Four 50 mL conical tubes take their temperature from this part, which sits on a flat plate at up to 100 °C and is shaken at 1,500 rpm with a force of 26 N. Heights count from the plate, positions from the centre. The tubes need holes of 29.8 mm, 68.5 mm deep to the tip of an 82° cone, with a 0.5 mm lead-in; their 35 mm caps must clear each other. On the plate, 5 mm dowels stand 8 mm high at (±18, 0), and M4 threads lie at (-40.5, -24.5) and (40.5, 24.5). The user sets it down from up to 3 mm aside. A plastic jacket, 106 x 69 mm inside, rests on top; its central boss, 7.2 mm wide and 9 mm long, takes a 3.5 mm tapping screw from below. It should be light and is wiped with ethanol. 3,000 a year.

Heat must spread fast through little mass, so this is 6061 aluminium, milled from two sides and anodised against wiping.

The holes sit at 36 mm pitch, 1 mm more than the caps. The outline follows them with lobes of 16 mm radius, which leaves walls of 1.1 mm outside and 2.5 mm under the cone tips. Concave waists of 11 mm radius let a stout cutter reach down the 71 mm height. A plain 68 mm square would weigh 0.13 kg more.

Two lugs reach out to the plate's threads. They are 52 mm high, so a stock M4 x 60 screw reaches 8 mm into the plate, and its head stays below the top.

The dowel holes are 5.2 mm, with lead-ins of 11 mm, so a dowel 3 mm aside still finds its way. A 14 mm bore from below lightens the middle and takes the jacket's screw to a 5 mm web; an 8 mm pocket above receives the boss.

CAD program (CadQuery, mm):

```python
"""Block core."""

import math
import cadquery as cq


def grid(x, y):
    return [(i * x, j * y) for i in (-1, 1) for j in (-1, 1)]


DOWELS, DOWEL_D, DOWEL_L, DOWEL_SEAT, DOWEL_PLAY, DOWEL_LEAD = [(-18, 0), (18, 0)], 5, 14, 6, 0.2, 11  # the block finds them from 3 aside
WELLS, WELL_D, WELL_LEAD = grid(18, 18), 29.8, 0.5  # tube 50 hole, for 50 mL conical tubes
WELL_DEPTH, WELL_CONE = 68.5, 82
CORE_H, LOBE_R, WAIST_R = 71, 16, 11  # the core follows the wells: it is light, and stands off the jacket
BLOCK_SCREWS = [(-40.5, -24.5), (40.5, 24.5)]
LUG_W = 11
LUG_H = 52
JACKET_BOSS, JACKET_WEB, BOSS_POCKET, SCREW_WAY = 9, 5, 8, 14


def core_section():
    half = WELLS[-1][0]
    waist = half + math.sqrt((LOBE_R + WAIST_R) ** 2 - half**2)
    # where a lobe runs into a waist
    share = LOBE_R / (LOBE_R + WAIST_R)
    x, y = half + (waist - half) * share, half * (1 - share)
    lobe = half + LOBE_R / math.sqrt(2)
    section = cq.Workplane("XY").moveTo(x, -y)
    for c, s in [(1, 0), (0, 1), (-1, 0), (0, -1)]:
        inner, touch, outer, end = [
            (px * c - py * s, px * s + py * c)
            for px, py in [(waist - WAIST_R, 0), (x, y), (lobe, lobe), (y, x)]
        ]
        section = section.threePointArc(inner, touch).threePointArc(outer, end)
    return section.close()


def lug_corner(edge):
    center = edge.Center()
    return any(LUG_W / 2 + 1 < math.dist((center.x, center.y), screw) < LUG_W for screw in BLOCK_SCREWS)


core = core_section().extrude(LUG_H)
for well, screw in zip(WELLS[::3], BLOCK_SCREWS):
    dx, dy = screw[0] - well[0], screw[1] - well[1]
    middle = cq.Plane(origin=(well[0] + dx / 2, well[1] + dy / 2, 0), xDir=(dx, dy, 0), normal=(0, 0, 1))
    core = core.union(cq.Workplane(middle).slot2D(math.hypot(dx, dy) + LUG_W, LUG_W).extrude(LUG_H))
core = core.edges("|Z").filter(lug_corner).fillet(WAIST_R)
core = core.union(core_section().extrude(CORE_H))

# tube 50 hole
slope = math.tan(math.radians(WELL_CONE / 2))
cone = WELL_D / 2 / slope
tube_hole = (
    cq.Workplane("XZ")
    .polyline([
        (0, CORE_H - WELL_DEPTH),
        (WELL_D / 2, CORE_H - WELL_DEPTH + cone),
        (WELL_D / 2, CORE_H - WELL_LEAD / slope),
        (WELL_D / 2 + WELL_LEAD, CORE_H),
        (0, CORE_H),
    ])
    .close()
    .revolve()
)
for x, y in WELLS:
    core = core.cut(tube_hole.translate((x, y, 0)))

core = core.faces(">Z").workplane(origin=(0, 0, CORE_H)).pushPoints(BLOCK_SCREWS).hole(4.5)
core = core.faces(">Z").workplane(origin=(0, 0, CORE_H)).cboreHole(4.5, BOSS_POCKET, JACKET_BOSS)
core = core.cut(cq.Workplane("XY").circle(SCREW_WAY / 2).extrude(CORE_H - JACKET_BOSS - JACKET_WEB))
core = (
    core.faces("<Z")
    .workplane(origin=(0, 0, 0))
    .pushPoints(DOWELS)
    .cskHole(DOWEL_D + DOWEL_PLAY, DOWEL_LEAD, 60, DOWEL_L - DOWEL_SEAT + 1)
)

result = core
```
